Bearing for one end of the sprung roller in a fruit crusher. Datum: the roller's axis at rest; "back" is away from the other roller.
- Stands on a coated tube, 20 mm wide, 30 mm below the axis, and slides back 4 mm along it.
- Shaft: 16 mm stainless, 60 turns a minute.
- A fixed steel sleeve, 12 mm across and 10 mm high, stands on the tube 23 mm in front of the axis, with a wide washer on top. It guides the block and ends its travel.
- A fixed bracket begins 60 mm back. Low down it has a pocket 18.3 mm wide, 16.3 mm high and 8 mm deep, to guide the block's tail.
- At axis height a spring, 18 mm outside and 11 mm inside, pushes the block forward with 400 to 600 N. An M6 hexagon bolt runs through it from the block, and mustn't turn.
- Jam: 820 N down, or up when turned backward.
- Juice, hosing. 6,000 a year.

The block slides, carries a shaft and gets wet, so it is moulded in acetal, which takes up little water and runs well on steel.

The bore is 16.3 mm, with a 3 mm oil hole above. A jam's 820 N and the spring's 600 N, at right angles, make 1,020 / (16 x 20) = 3.2 MPa.

The foot has a slot 12.3 mm wide and 16.3 mm long around the sleeve, which allows the 4 mm of travel. It is 9.7 mm thick, 0.3 mm less than the sleeve, so the washer holds it down without clamping it.

A nose, 18 mm wide and 16 mm high, reaches 63.5 mm back. It is 3.5 mm inside the pocket at rest and 7.5 mm at full travel, and keeps the block from lifting.

The bolt drops in from above. Its head lies in a 10.2 mm wide trap, behind a 4 mm wall that takes the spring. A 10 mm pilot centres the spring. Hollows from below keep the walls thin for moulding.

The part in OpenSCAD (millimetres):

```openscad
// Sliding block. The origin is on the tube, 30 mm below the roller's axis at rest; +x is back and +z is up.

$fn = 96;
eps = 0.01;

RAIL_W = 20;
RUNNING_BORE = 16.3;
AXLE_H = 30;
RETREAT = 4;
BLOCK_WALL = 3;
OIL_HOLE = 3;
DRAFT = 0.6;
BLOCK_R = RUNNING_BORE / 2 + BLOCK_WALL;
LEAN = tan(DRAFT);
SLIDE_BOLT = -23;
SLIDE_BLEND = 2.5;
SPACER_D = 12;
SPACER_H = 10;
SLOT_PLAY = 0.3;
SLIDE_FOOT = SPACER_H - 0.3;  // the sliding foot runs free under its washer
FOOT_DECK = 3.8;
SLOT_X = SLIDE_BOLT + (SLOT_PLAY - RETREAT) / 2;
// the sliding block's nose runs in the bracket, and keeps the block from tipping
NOSE_L = 63.5;
NOSE_W = 18;
NOSE_H = 16;
HEAD_SEAT = 15.5;
SPRING_SEAT = 19.5;
SPRING_PILOT = 3;
BOLT_SLOT = 6.2;
SPRING_OD = 18;
SPRING_WIRE = 3.5;

// A round-cornered pad with drafted sides, from its left end.
module drafted_pad(left, length, width, radius, height, z = 0, taper = DRAFT) {
    hull()
        for (x = [left + radius, left + length - radius], y = [radius - width / 2, width / 2 - radius])
            translate([x, y, z])
                cylinder(h = height, r1 = radius, r2 = radius - height * tan(taper));
}

// A cylinder on the axle's line, as long as the rail is wide.
module cross_cylinder(radius) {
    translate([0, 0, AXLE_H])
        rotate([90, 0, 0])
            cylinder(h = RAIL_W, r = radius, center = true);
}

// A plummer block on a foot that reaches past two points: the slot's middle, and one that ends the foot at the spring's seat.
module block_body(bolts, end, foot, blend) {
    length = bolts[1] - bolts[0] + 2 * end;
    left = bolts[0] - end;
    right = bolts[1] + end;
    flank = BLOCK_R + (AXLE_H - foot) * LEAN;
    intersection() {
        rotate([90, 0, 0])
            linear_extrude(height = RAIL_W, center = true)
                offset(r = -blend) offset(delta = blend)
                    union() {
                        polygon([
                            [left, 0],
                            [right, 0],
                            [right, foot],
                            [flank, foot],
                            [BLOCK_R, AXLE_H],
                            [-BLOCK_R, AXLE_H],
                            [-flank, foot],
                            [left, foot]
                        ]);
                        translate([0, AXLE_H]) circle(r = BLOCK_R);
                    }
        drafted_pad(left, length, RAIL_W, 8, AXLE_H + 2 * BLOCK_R);
    }
}

// The cored hollow under the bearing, and under the foot from the slot's middle to below the axle.
module block_hollow(bolts, foot) {
    difference() {
        union() {
            drafted_pad(-(RUNNING_BORE + 1) / 2, RUNNING_BORE + 1, RAIL_W - 2 * BLOCK_WALL, 2, AXLE_H + eps, z = -eps);
            drafted_pad(bolts[0], bolts[1] - bolts[0], RAIL_W - 2 * BLOCK_WALL + 0.2, 2, foot - FOOT_DECK + eps, z = -eps);
        }
        cross_cylinder(BLOCK_R);
    }
}

// The cored hollows under the bearing, the trap for the bolt's head and the nose.
module sliding_hollow() {
    width = NOSE_W - 2 * BLOCK_WALL;
    block_hollow([SLOT_X, 0], SLIDE_FOOT);
    drafted_pad(BLOCK_R, HEAD_SEAT - BLOCK_R, width, 1.5, AXLE_H - 6 - BLOCK_WALL + eps, z = -eps);
    drafted_pad(SPRING_SEAT, NOSE_L - SPRING_SEAT - BLOCK_WALL, width, 1.5, NOSE_H - BLOCK_WALL + eps, z = -eps);
}

module bolt_slot() {
    hull()
        for (z = [AXLE_H, AXLE_H + SPRING_OD])
            translate([HEAD_SEAT - 0.5, 0, z])
                rotate([0, 90, 0])
                    cylinder(h = SPRING_SEAT, d = BOLT_SLOT);
}

module oil_hole() {
    translate([0, 0, AXLE_H])
        cylinder(h = 2 * BLOCK_R, d = OIL_HOLE);
}

// The adjuster bolt drops into a trap that keeps its head from turning, and a pilot centres the spring
module head_trap() {
    drafted_pad(BLOCK_R, HEAD_SEAT - BLOCK_R, 10.2, 0.5, SPRING_OD, z = AXLE_H - 6, taper = -DRAFT);
}

module pilot() {
    translate([SPRING_SEAT - SPRING_PILOT, 0, AXLE_H])
        rotate([0, 90, 0])
            cylinder(h = 2 * SPRING_PILOT, r = SPRING_OD / 2 - SPRING_WIRE - 0.5);
}

module slide_slot() {
    radius = (SPACER_D + SLOT_PLAY) / 2;
    hull()
        for (x = [-RETREAT / 2, RETREAT / 2])
            translate([SLOT_X + x, 0, -eps])
                cylinder(h = SLIDE_FOOT + 2 * eps, r1 = radius, r2 = radius + SLIDE_FOOT * LEAN);
}

module block() {
    difference() {
        union() {
            difference() {
                union() {
                    block_body([SLOT_X, SPRING_SEAT - 13], 13, SLIDE_FOOT, SLIDE_BLEND);
                    drafted_pad(0, SPRING_SEAT + (AXLE_H - 6) * LEAN, RAIL_W - 1.5, 2, AXLE_H + SPRING_OD / 2);
                    drafted_pad(0, NOSE_L, NOSE_W, 1, NOSE_H);
                }
                sliding_hollow();
                cross_cylinder(RUNNING_BORE / 2);
                oil_hole();
                head_trap();
            }
            pilot();
        }
        bolt_slot();
        slide_slot();
    }
}

block();
```
